When a mower runs into a post, a rubber buffer 30 mm in diameter passes up to 2,200 N straight back into the chassis. Behind it stands the front edge of an upright aluminium plate, 8 mm thick and 32 mm high, with a notch 10 mm high and 6 mm deep at mid-height; the piece sits between the two, centred on that edge, and holds the buffer by its M8 stud, which is 10 mm long. It is out in the weather, and 600 are needed a year.

A 30 mm buffer can't bear on an 8 mm edge, so this piece spreads the load. It is a 36 mm square of 8 mm 5052 aluminium, cut by laser and welded to the upright plate, which is also aluminium.

The square covers the whole buffer with 3 mm to spare, and extends 2 mm past the edge above and below for the weld. At 2,200 N the part of the buffer on one side of the edge bends the pad by about 3.3 N m. Over a section of 36 x 8 mm that is 9 MPa.

Thickness follows from the thread rather than from strength: 8 mm gives the M8 stud one diameter of engagement. The stud's last 2 mm come out at the back, into the notch. The hole is tapped after welding, so heat can't distort the thread. The corners are rounded by 6 mm.

The model, in OpenSCAD:

```openscad
// Horn pad.

$fn = 96;

HORN_T = 8;
HORN_PAD = 36;
CORNER_R = 6;
HOLE_D = 8;
eps = 0.01;

module box_outline(size, radius) {
    offset(r = radius)
        square(size - 2 * radius, center = true);
}

difference() {
    linear_extrude(height = HORN_T)
        box_outline(HORN_PAD, CORNER_R);
    translate([0, 0, -eps])
        cylinder(d = HOLE_D, h = HORN_T + 2 * eps);
}
```
